Design the outlet that drops purified fractions into 18 mm test tubes from a moving PTFE valve, at up to 250 mL/min of hexane, acetone, acetonitrile, alcohols or dichloromethane. It screws up into a 1/4-28 flat-bottom port, threaded for 6 mm and 8 mm deep, whose face passes 31.5 mm above the tube rims; at least 5 mm must stay free over the rims, and a spring earthing clip of 8 mm bore and 3.5 mm length has to grip it just below the port, because flowing solvent builds up static and the valve insulates. Yearly need: 1,000.

Static has to drain through the clip, so the nozzle must conduct as well as bear dichloromethane. That leads to 316 stainless steel, turned from bar and passivated.

The upper end is a 5 mm nose that seals on the port's flat floor, 8 mm in. The shoulder stops 0.5 mm short of the port's face, so the tightening force goes to the nose. Under it a collar of 8 mm diameter and 4.5 mm length takes the earthing clip.

The nozzle reaches 18 mm below the port, which leaves 31.5 - 18 = 13.5 mm over the rims. It tapers to 3 mm at the tip, where the rim round the bore is only 0.5 mm wide and gives a drop little to cling to.

The bore is 2 mm: 4,170 mm³/s through 3.14 mm² is 1.3 m/s. At 26 mm it is 13 diameters long, so it is drilled from both ends.

CAD program (CadQuery, mm):

```python
"""Nozzle, drawn outlet up: z = 0 is the port's face, and in use z points down to the tubes."""

import cadquery as cq

PITCH = 0.907
PORT_D = 6.35
PORT_DEPTH = 8
BORE = 2

core, relief = round(PORT_D - 1.3 * PITCH, 1), round(max(1.5, 1.6 * PITCH), 1)
shoulder = 0.5
thread_end = shoulder - 6 + (PORT_D - core) / 2

# (diameter, z) from the tip of the port stud to the outlet
profile = [
    (5, -PORT_DEPTH),
    (5, -5.5),
    (PORT_D, thread_end),
    (PORT_D, shoulder - relief),
    (core, shoulder - relief),
    (core, shoulder),
    (8, shoulder),
    (8, 5),
    (4, 8),
    (3, 18),
]

result = (
    cq.Workplane("XZ")
    .polyline([(0, -PORT_DEPTH), *[(d / 2, z) for d, z in profile], (0, 18)])
    .close()
    .revolve(360, (0, 0, 0), (0, 1, 0))
    .faces(">Z")
    .workplane(centerOption="CenterOfMass")
    .hole(BORE)
)
```
